This plate ties the tops of a robot column's two lift posts and carries the belt's upper wheel. Origin on the turning axis, x towards the arm, z = 0 at its underside.

- Posts: 12 mm, M6 threads in their ends, at (60, 0) and (−48, 0), reaching up to z = 4.
- Belt wheel: 13 wide in x, 13.3 across, dipping into the plate at (19.5, −26.2). Its fork stands on top, with M3 screws 15 mm to each side in y.
- Home sensor on top: M3 at (−17.5, 4) and (−17.5, 23). A flag 8 × 1 mm rises through at (−3, 13.5).
- Sensor plug: needs 14 mm clear near (−56, 30).
- Cover screws: M4 from below at (6.1, ±69.7).
- Rear stay: lies against a face at x = −73; M4 screws at y = ±11, z = 4.
- Rubber bumper below, 10 across, at (37, 0).

The belt pulls down with up to 118 N. The covers' bore is 161 mm. 400 yearly.

Many small interfaces in one flat plate, at 400 a year: I mill it from 6061 and anodise it black.

It is 8 mm thick. That gives the posts seats 4 mm deep with 4 mm left under the screw heads, and puts M4 threads into the rear edge with 2 mm of metal above and below. Bending does not decide it: 118 N midway between posts 108 mm apart gives about 2 MPa beside the wheel's window.

The outline is a 154 mm circle, 3.5 mm inside the covers, cut flat at x = −73 for the stay and at x = 58 in front, with a nose 40 wide to x = 73 round the front post. The post seats are bored to 12.02 mm, since they set the posts' distance. The window of 14 × 18 mm clears the wheel, a 15 × 6 slot passes the flag, and a 15 mm hole the plug.

CAD program (CadQuery, mm):

```python
"""Top bridge."""

import math
import cadquery as cq

SENSOR_HOLES = 19
SENSOR_BEAM = 14.5
MXL = dict(pitch=2.032, land=0.254, back=0.38, tooth=(0.52, 0.3, 0.46), groove=(1.3, 0.68), tip=0.13, width=9.5, flange=1, face=11, hub=6)
HUB_R = 77
POST_D, POST_X, REAR_POST_X, POST_SEAT = 12, 60, -48, 4
BEAM_W = 26
BRIDGE_T = 8
BRIDGE_FRONT, BRIDGE_NOSE, BRIDGE_NOSE_W = 58, 73, 40
LUG_ANGLE = 85
LUG_SCREW_R = 70
STAY_X = -73
STAY_PITCH = 22
LIFT_TEETH = 15
LIFT_BELT_X = 19.5
BELT_BOSS = 8  # sets the belt, and with it the wheel's window and fork screws, so much further out in -y
CLAMP_Y = -BEAM_W / 2 - BELT_BOSS
LIFT_Y = CLAMP_Y - MXL["back"] - LIFT_TEETH * MXL["pitch"] / math.tau
FORK_WINDOW = (14, 18)
FORK_SCREWS = 30
FLAG_X = -3
FLAG_W = 8
FLAG_T = 1
FLAG_Y = BEAM_W / 2 + FLAG_T / 2
HOME_X = FLAG_X - SENSOR_BEAM
PITCH = {2: 0.4, 2.5: 0.45, 3: 0.5, 4: 0.7, 6: 1}
CLEAR = {2: 2.4, 2.5: 2.9, 3: 3.4, 4: 4.5, 6: 6.6}


def polar(r, angle):
    return r * math.cos(math.radians(angle)), r * math.sin(math.radians(angle))


def tap(body, plane, points, m, depth):
    """A blind thread, with its tap drill two pitches deeper."""
    thread = plane.pushPoints(points).circle(m / 2).extrude(depth)
    tap_drill = plane.pushPoints(points).circle((m - PITCH[m]) / 2).extrude(depth + 2 * PITCH[m])
    return body.cut(thread).cut(tap_drill)


POSTS = [(POST_X, 0), (REAR_POST_X, 0)]
LUG_SCREWS = [polar(LUG_SCREW_R, side * LUG_ANGLE) for side in (-1, 1)]
STAY_TOP_SCREWS = [(side * STAY_PITCH / 2, BRIDGE_T / 2) for side in (-1, 1)]
FORK_HOLES = [(LIFT_BELT_X, LIFT_Y + side * FORK_SCREWS / 2) for side in (-1, 1)]
HOME_SCREWS = [(HOME_X, FLAG_Y + side * SENSOR_HOLES / 2) for side in (-1, 1)]
POST_SEAT_D = POST_D + 0.02

SENSOR_CABLE_HOLE, SENSOR_CABLE_HOLE_D = (-56, 30), 15  # passes the sensor's plug

nose = [(BRIDGE_FRONT, BRIDGE_NOSE_W / 2), (BRIDGE_NOSE, BRIDGE_NOSE_W / 2)]
outline = [
    (STAY_X, HUB_R + 1),
    (BRIDGE_FRONT, HUB_R + 1),
    *nose,
    *[(x, -y) for x, y in nose[::-1]],
    (BRIDGE_FRONT, -HUB_R - 1),
    (STAY_X, -HUB_R - 1),
]
nose_roots = cq.selectors.BoxSelector(
    (BRIDGE_FRONT - 1, -BRIDGE_NOSE_W / 2 - 1, 0),
    (BRIDGE_FRONT + 1, BRIDGE_NOSE_W / 2 + 1, BRIDGE_T),
)
window = (
    cq.Workplane("XY")
    .center(LIFT_BELT_X, LIFT_Y)
    .rect(*FORK_WINDOW)
    .extrude(BRIDGE_T)
    .edges("|Z")
    .fillet(2.2)
)

bridge = (
    cq.Workplane("XY")
    .polyline(outline)
    .close()
    .extrude(BRIDGE_T)
    .edges("|Z")
    .edges(nose_roots)
    .fillet(6)
    .edges("|Z and >X")
    .fillet(8)
    .intersect(cq.Workplane("XY").circle(HUB_R).extrude(BRIDGE_T))
    .cut(window)
    .pushPoints([(FLAG_X, FLAG_Y)])
    .slot2D(FLAG_W + 7, 6)
    .cutBlind(BRIDGE_T)
    .pushPoints(POSTS)
    .circle(CLEAR[6] / 2)
    .cutBlind(BRIDGE_T)
    .pushPoints(POSTS)
    .circle(POST_SEAT_D / 2)
    .cutBlind(POST_SEAT)
    .pushPoints(LUG_SCREWS)
    .circle(4 / 2)
    .cutBlind(BRIDGE_T)
    .pushPoints(FORK_HOLES + HOME_SCREWS)
    .circle(3 / 2)
    .cutBlind(BRIDGE_T)
    .pushPoints([SENSOR_CABLE_HOLE])
    .circle(SENSOR_CABLE_HOLE_D / 2)
    .cutBlind(BRIDGE_T)
)
bridge = tap(bridge, cq.Workplane("YZ", origin=(STAY_X, 0, 0)), STAY_TOP_SCREWS, 4, 8)

result = bridge
```
